This is the first gear of a toy robot's drive, on the motor's own shaft. Distances are from the front of the motor's can.
- Shaft: plain, 2 mm, ending at 9 mm, with no flat or key. A boss round it ends at 1.6 mm.
- It drives two acetal wheels at once, one on either side. Each has 36 teeth of module 0.5 at 20 degrees, shifted inwards by 0.4 of a module. Their centres are 11 mm from the shaft, and they lie from 4.1 to 5.9 mm.
- The wheels are lowered over it from the shaft's free end.
- From 8.9 mm on, a fixed boss stands 2.8 mm from the shaft's centre.
- 6,000 rpm; 3.6 mN m when the motor stalls.
- It goes on once, always to the same depth, and must not split or slip.
- 20,000 a year.

The centre distance leaves eight teeth: 2 x 11 / 0.5 - 36. So few would be undercut, so they are shifted outwards by 0.4 of a module, which matches the wheels. The load is small, 3.6 N mm / 2 mm = 1.8 N at stall, and moulded acetal carries it quietly.

The grip is the harder problem. The bore is 1.94 mm, 3% under the shaft, and only 0.6 mm of wall remains under the tooth roots. The mould is therefore fed through the middle of a closed cap, so that no weld line runs down the wall, and the bore is gauged to ±0.035 mm.

The cap is 0.8 mm thick and stops the shaft, which sets the depth. The part is 6.1 mm long, far more than the mesh needs, to give the shaft 5.3 mm of grip. Its last 1.8 mm tapers, so that the wheels find the gaps as they come down, and it clears the fixed boss.

The model, in FreeCAD:

```python
"""Motor pinion. Z = 0 is its open end, 3.7 mm from the front of the motor's can, and +Z points to the shaft's free end.

FIRST_Z (the wheels) and MOTOR_PINION_Z (the open end) count from the gearbox's inner face, which lies MOTOR_SET ahead of the can's front.
"""

import FreeCAD as App
import Part
from FreeCAD import Vector
from math import acos, cos, degrees, pi, radians, sin, tan

SHAFT_D = 2
SHAFT_OUT = 9
SHAFT_GRIP = 0.06
MODULE, PRESSURE_ANGLE, SHIFT, BACKLASH, ROOT_RISE = 0.5, 20, 0.4, 0.08, 0.12
MOTOR_TEETH = 8
WHEEL_TEETH = 36
PINION_BORE, PINION_CAP, PINION_NOSE = SHAFT_D - SHAFT_GRIP, 0.8, 1.8  # pressed on until the shaft's end meets the cap
END_PLAY = 0.2
FIRST_Z = 2.2
MOTOR_SET = 1.9
MOTOR_PINION_Z = FIRST_Z - 2 * END_PLAY
MOTOR_PINION_L = SHAFT_OUT - MOTOR_SET - MOTOR_PINION_Z + PINION_CAP


def rims(part, d, z):
    """The round edges of one diameter at one height."""
    return [e for e in part.Edges if isinstance(e.Curve, Part.Circle) and abs(2 * e.Curve.Radius - d) < 0.12 and abs(e.Curve.Center.z - z) < 0.01 and abs(e.Curve.Axis.z) > 0.99]


def gear_outline(teeth, z=0):
    """Involute teeth, the first on +X. Pinions are shifted out and wheels in by as much; the wheels give the backlash."""
    shift, thinner, addendum = (-SHIFT, BACKLASH, 1) if teeth == WHEEL_TEETH else (SHIFT, 0, 0.9)
    pitch, slant = MODULE * teeth / 2, radians(PRESSURE_ANGLE)
    base, tip, root = pitch * cos(slant), pitch + MODULE * (addendum + shift), pitch - MODULE * (1.25 - shift)
    at_base = (MODULE * (pi / 2 + 2 * shift * tan(slant)) - thinner) / (2 * pitch) + tan(slant) - slant
    radii = [base + (tip - base) * (n / 4) ** 1.5 for n in range(5)]
    flank = [(r, degrees(at_base - tan(acos(base / r)) + acos(base / r))) for r in radii]
    foot = flank[0][1]
    edges = []
    for n in range(teeth):
        def at(r, angle):
            turn = radians(360 * n / teeth + angle)
            return Vector(r * cos(turn), r * sin(turn), z)

        def side_edges(side):
            curve = Part.BSplineCurve()
            curve.interpolate([at(r, side * angle) for r, angle in flank])
            line = Part.LineSegment(at(root + ROOT_RISE, side * foot), at(base, side * foot))
            return [line.toShape(), curve.toShape()]

        edges += side_edges(-1)
        edges.append(Part.LineSegment(at(tip, -flank[-1][1]), at(tip, flank[-1][1])).toShape())
        edges += reversed(side_edges(1))
        edges.append(Part.Arc(at(root + ROOT_RISE, foot), at(root, 180 / teeth), at(root + ROOT_RISE, 360 / teeth - foot)).toShape())
    return Part.Face(Part.Wire(edges))


def tooth_lead(teeth, length, lead, cut):
    """A pinion's envelope, whose last lead tapers by cut, so that the next wheel finds the gaps as it comes down."""
    tip = MODULE * (teeth / 2 + 1 + SHIFT)
    points = [(0, 0), (tip, 0), (tip, length - lead), (tip - cut, length), (0, length), (0, 0)]
    profile = Part.Face(Part.makePolygon([Vector(x, 0, z) for x, z in points]))
    envelope = profile.revolve(Vector(0, 0, 0), Vector(0, 0, 1), 360)
    # the seam lies in a gap, clear of the teeth
    return envelope.rotated(Vector(0, 0, 0), Vector(0, 0, 1), 180 / teeth)


pinion = gear_outline(MOTOR_TEETH).extrude(Vector(0, 0, MOTOR_PINION_L))
pinion = pinion.common(tooth_lead(MOTOR_TEETH, MOTOR_PINION_L, PINION_NOSE, PINION_NOSE / 2))
pinion = pinion.cut(Part.makeCylinder(PINION_BORE / 2, MOTOR_PINION_L - PINION_CAP)).removeSplitter()
pinion = pinion.makeChamfer(0.2, rims(pinion, PINION_BORE, 0))

result = pinion
Part.show(result)
```
